A toy quadcopter carries a dummy mushroom antenna on its canopy, and this part holds the mushroom's cap. Take the middle of the canopy's seat as datum: the seat is about 12 mm wide and 21 mm long, slopes up 15° towards the nose, and has two upright holes right through, 2.3 mm across and 4 mm long, 5.5 mm tailward and 5 mm noseward. The cap, 23 mm outside and 21 mm inside, has the centre of its rim 15.3 mm above and 6.5 mm tailward of the datum and leans 10° to the tail. Propellers sweep discs of 68.5 mm radius centred 80 mm to each side and 53 mm tailward. It sees only handling knocks, indoors and in dry weather; 100,000 are needed a year.

With no working load, looks and mass lead, and the knocks fall on the joint at the seat. I mould the stem in ABS, which takes solvent cement. It is a solid fin 3 mm thick, long at the seat and narrower under the cap. Two 1.3 mm cross ribs flare out to 1.1 mm from the seat's edges at the tailward rib and 0.6 mm at the noseward one, and brace it sideways.

Two 2.2 mm pegs, 4 mm long, enter the holes with 0.05 mm all round for cement and stop the stem from turning. On top, a shallow dish carries a lip 20.9 mm across and 1.5 mm high, which centres the cap. The dish is hollow to save plastic and avoid a thick lump. The mould parts in the fin's middle plane, with one slide along the mushroom's axis for the hollow and lip. The fin is no thicker because 4.5 mm would be 1 mm over the 3.5 mm or so usual for ABS, and its flanks would show sinks. The cross ribs' flanks lie along the mould's opening and would drag on the steel without draft: they have 1°, which leaves their outer ends 1.2 mm thick. The whole part stays outside the propellers' discs.

CAD program (CadQuery, mm):

```python
"""Antenna stem."""

import math
import cadquery as cq

DRAFT = 1.0
LEAD_IN = 0.3
PLINTH_ROWS = [(11, -38.6, -14, 7.2), (20.2, -36, -17, 5.2)]
PLINTH_AT, PLINTH_SLOPE = (-27, 18.4), 15  # y and z of its top's middle
STEM_ROWS = [(13, -38, -17, 1.5), (19, -37.4, -20.5, 1.5), (25, -36.5, -27, 1.5), (31.8, -36, -30, 1.5)]  # z, y from and to, half width; a thicker fin would show sinks
STEM_RIBS, STEM_RIB_T = [(-34.4, 28.5), (-22.4, 22.6)], 1.3  # flare from the stem to the seat's edges: y and top
MUSHROOM_AT, MUSHROOM_TILT, MUSHROOM_R = (-33.5, 33.7), 10, 11.5  # y and z of the middle of the cap's rim; it leans to the tail
DISH_H = 3.4
CAP_WALL = 1.0
CAP_LIP_H, CEMENT_PLAY = 1.5, 0.05  # cap and stem are solvent-cemented
STEM_PEGS, STEM_PEG_D, STEM_PEG_L = (-32.5, -22), 2.2, 4


def polar(r, angle):
    return r * math.cos(math.radians(angle)), r * math.sin(math.radians(angle))


def lean(height, angle=DRAFT):
    """What a drafted face gains over that height."""
    return abs(height) * math.tan(math.radians(angle))


def turned(profile):
    """The solid of revolution of a closed (radius, z) profile, about the z axis."""
    return cq.Workplane("XZ").polyline(profile).close().revolve(360, (0, 0), (0, 1))


def plinth_plane():
    return cq.Plane((0, *PLINTH_AT), (1, 0, 0), (0, *polar(1, 90 + PLINTH_SLOPE)))


def peg_top(y):
    return PLINTH_AT[1] + (y - PLINTH_AT[0]) * math.tan(math.radians(PLINTH_SLOPE))


CAP_BORE_R = MUSHROOM_R - CAP_WALL


def dish_room():
    """The hollow of the mushroom's dish."""
    r = CAP_BORE_R - 1.15
    return turned([(0, 1.3 - DISH_H), (2.5, 1.3 - DISH_H), (r - 0.04, -0.1), (r, CAP_LIP_H), (0, CAP_LIP_H)])


def make_antenna_stem():
    """The solid's origin is the middle of the cap's rim, and its z is the mushroom's axis.

    The constants above are in the canopy's frame: +y is the nose, and the middle of the seat lies at y = -27, z = 18.4."""
    rows = [
        cq.Workplane("XY", origin=(0, (y0 + y1) / 2, z)).slot2D(y1 - y0, 2 * half, 90).val()
        for z, y0, y1, half in STEM_ROWS
    ]
    fin = cq.Workplane(obj=cq.Solid.makeLoft(rows))

    for y, top in STEM_RIBS:
        seat, half = peg_top(y), PLINTH_ROWS[1][3]
        sagitta = 0.07 * (top - seat)
        rib = (
            cq.Workplane("XZ", origin=(0, y, 0))
            .moveTo(half, seat - 1)
            .lineTo(half, seat + 0.8)
            .sagittaArc((1, top), sagitta)
            .lineTo(-1, top)
            .sagittaArc((-half, seat + 0.8), sagitta)
            .lineTo(-half, seat - 1)
            .close()
            .extrude(STEM_RIB_T, both=True)
        )
        # The mould opens along x: the flanks are drafted from its parting plane outward, and STEM_RIB_T apart at the fin
        thick = STEM_RIB_T / 2 + lean(STEM_ROWS[0][3])
        thin = thick - lean(2 * half)
        flanks = (
            cq.Workplane("XY", origin=(0, y, 0))
            .polyline([(2 * half, -thin), (2 * half, thin), (0, thick), (-2 * half, thin), (-2 * half, -thin), (0, -thick)])
            .close()
            .extrude(top + 1)
        )
        fin = fin.union(rib.intersect(flanks))

    fin = fin.intersect(cq.Workplane(plinth_plane()).rect(100, 100).extrude(50))

    for y in STEM_PEGS:
        peg = (
            cq.Workplane("XY", origin=(0, y, peg_top(y) - STEM_PEG_L))
            .circle(STEM_PEG_D / 2)
            .extrude(STEM_PEG_L + 1)
            .faces("<Z")
            .chamfer(LEAD_IN)
        )
        fin = fin.union(peg)

    fin = fin.translate((0, -MUSHROOM_AT[0], -MUSHROOM_AT[1])).rotate((0, 0, 0), (1, 0, 0), -MUSHROOM_TILT)
    lip = CAP_BORE_R - CEMENT_PLAY
    dish = turned([(0, -DISH_H), (3, -DISH_H), (MUSHROOM_R - 1.2, -1.1), (MUSHROOM_R - 0.2, -0.5), (MUSHROOM_R - 0.2, 0), (lip, 0),
                   (lip, CAP_LIP_H - LEAD_IN), (lip - LEAD_IN, CAP_LIP_H), (0, CAP_LIP_H)])
    return fin.union(dish).cut(dish_room())


result = make_antenna_stem()
```
